In the feeder drive of a table tennis ball launcher, this double gear turns on a fixed 4 mm steel pin and passes motion from one nylon gear to another. It has 13.6 mm of free length on the pin. Measured from the front end of that length, the driving pinion (module 0.8, 12 teeth, profile shift +0.3) lies 28.8 mm away and spans -1.2 to 5.8 mm. The driven gear (module 1, 72 teeth, shift -0.3) lies 42 mm away and spans 6.3 to 13.3 mm. The reductions are 5:1 in and 6:1 out. The driven gear turns at 30 rpm and stalls at 1 N m, in either direction. The drive is greased once, indoors. Yearly need: 20,000.

The ratios fix 60 teeth of module 0.8 for the wheel and 12 of module 1 for the pinion. Both partners are nylon, so this gear is acetal: unlike plastics wear each other less. It is moulded in one piece, with no joint between wheel and pinion to slip.

Twelve teeth at 20° would be undercut, and a shift of +0.3 avoids that. The wheel takes -0.3 to suit its partner. At a stall the pinion's tooth carries 1 N m / 36 mm = 28 N. Over 6.8 mm of face, with a form factor of 0.3, that bends it with about 14 MPa.

The wheel is 5 mm wide, with a 2.2 mm web between rim and hub so that it cools evenly and stays round. A cone joins the web to the foot of the pinion. The gear is 12.8 mm long, which leaves 0.8 mm of end play. Its bore tapers from 4.35 to about 4.1 mm, so it runs free and still leaves the core.

The part in CadQuery (millimetres):

```python
"""Second gear. The pin's axis is y; the front end of its free length lies at y = 31.2, and the back toward +y."""

import math
import cadquery as cq

DRAFT = 0.6
GEAR_PIN = 4
PINION, SHIFT = 12, 0.3
STAGES = [(0.6, 72), (0.8, 60), (1, 72)]            # module and teeth of each wheel, from the motor on: 180 to 1
STAGE_Y = [(26, 30), (31.5, 36.5), (37.5, 44.5)]


def front(y):
    """Sketch plane (x, z) at y, facing the front (-y)."""
    return cq.Workplane("XZ", origin=(0, y, 0))


def tan(angle):
    return math.tan(math.radians(angle))


def polar(r, angle):
    return r * math.cos(math.radians(angle)), r * math.sin(math.radians(angle))


def sunk(d, y0, y1, lead=0.4, draft=DRAFT):
    """A cored hole from y0 back to y1, with a lead-in."""
    return (
        cq.Workplane("XY")
        .polyline([
            (0, y0),
            (d / 2 + lead, y0),
            (d / 2, y0 + lead),
            (d / 2 - (y1 - y0 - lead) * tan(draft), y1),
            (0, y1),
        ])
        .close()
        .revolve(360, (0, 0, 0), (0, 1, 0))
    )


def teeth(plane, module, count, shift=0):
    """Involute spur teeth at 20 degrees, with backlash, the first along x."""
    pitch = module * count / 2
    base, tip, root = pitch * math.cos(math.radians(20)), pitch + module * (1 + shift), pitch - module * (1.25 - shift)
    involute = lambda r: math.degrees(math.tan(a := math.acos(min(base / r, 1))) - a)
    thick = module * (math.pi / 2 + 2 * shift * tan(20)) - 0.1 * module - 0.02
    half = lambda r: math.degrees(thick / 2 / pitch) + involute(pitch) - involute(r)
    foot = max(base, root)
    radii = [root, (foot + 2 * pitch + tip) / 4, tip] if base < root else [base, (3 * base + 2 * tip) / 5, tip]
    outline = plane
    for k in range(count):
        turn = 360 * k / count
        rise = [polar(r, turn - half(r)) for r in radii]
        fall = [polar(r, turn + half(r)) for r in radii[::-1]]
        start, end = polar(root, turn - half(foot)), polar(root, turn + half(foot))
        outline = outline.lineTo(*start) if k else outline.moveTo(*start)
        if base > root:
            outline = outline.lineTo(*rise[0])
        outline = outline.threePointArc(*rise[1:]).lineTo(*fall[0]).threePointArc(*fall[1:])
        if base > root:
            outline = outline.lineTo(*end)
    return outline.close()


def gear_wheel(stage, hub):
    """The wheel of a stage: a toothed rim on a web."""
    (module, count), (y0, y1) = STAGES[stage], STAGE_Y[stage]
    dish = module * (count - 3.1) - 4.5
    depth = (y1 - y0) / 2 - 1.1
    return (
        teeth(front(y0), module, count, -SHIFT).extrude(y0 - y1)
        .cut(front(y0).circle(dish / 2).circle(hub / 2).extrude(-depth))
        .cut(front(y1).circle(dish / 2).circle(hub / 2).extrude(depth))
    )


stage = 1
end = STAGE_Y[2][1] - 0.2
module, (face, back) = STAGES[stage + 1][0], STAGE_Y[stage]

result = (
    gear_wheel(stage, GEAR_PIN + 4.4)
    .union(front(back).circle(module * (PINION + 3) / 2).extrude((back - face) / 2, taper=-10))
    .union(teeth(front(back), module, PINION, SHIFT).extrude(back - end))
    .cut(sunk(GEAR_PIN + 0.35, face, end, 0.3))
)
```
